A terminal screw must not dig into the soft copper conductor beneath it. This part lies between them.

- Screw tip: flat, 2.8 mm across, turning under 2,000 N.
- Copper tail below: 4.8 mm wide, 1 mm thick. It must not be bent by the push of the screwdriver.
- Clamp cage round both: window 5.2 mm wide, 8 mm long. It slides past this part.
- Length available: 9.4 mm from the inner end of the cage's pocket to the end of the tail.
- Housing seats at the tail's outer end, beyond the cage: 7.5 mm wide, 1.2 mm high and 1.3 mm long. Below them the tail's slot is 5.2 mm wide.
- Annual need: 600,000.

The tip presses with 2,000 / 6.16 = 325 N/mm², enough to mark half-hard copper. A plate of hardened C45, 1 mm thick and zinc plated, takes the turning tip and spreads its load.

It is blanked flat in one stroke, with no bends. The body is 4.8 mm wide like the tail and leaves 0.2 mm on each side inside the cage. It is just under 9.3 mm long.

At the outer end two ears widen it to 7.2 mm over a length of 1.2 mm. They overlap the housing by 1 mm on each side of the tail's slot, so that the screwdriver's push goes into the housing there and does not bend the free end of the tail. The ears sit beyond the cage, which can slide its full travel past them.

CAD program (CadQuery, mm):

```python
"""Pressure plate. Hardened, it spreads the load of the screw's tip; its ears pass the screwdriver's push to the shells."""

import cadquery as cq

PLAY = 0.25
SCREW_Z = 31.6
TAIL_W = 4.8
TAIL_END = 36.9
STRIP = 1
CAGE_L = 8
CAGE_WINDOW = 5.2
CAGE_W = CAGE_WINDOW + 2 * STRIP
BAY_Z = (SCREW_Z - (CAGE_L + PLAY) / 2, SCREW_Z + (CAGE_L + PLAY) / 2)
PAD_L, EAR_L = TAIL_END - BAY_Z[0] - 0.15, 1.2


def pad_outline():
    right = [(TAIL_W / 2, -PAD_L), (TAIL_W / 2, -EAR_L), (CAGE_W / 2, -EAR_L), (CAGE_W / 2, 0)]
    return right + [(-x, y) for x, y in right[::-1]]


result = cq.Workplane("XY").polyline(pad_outline()).close().extrude(STRIP)
```
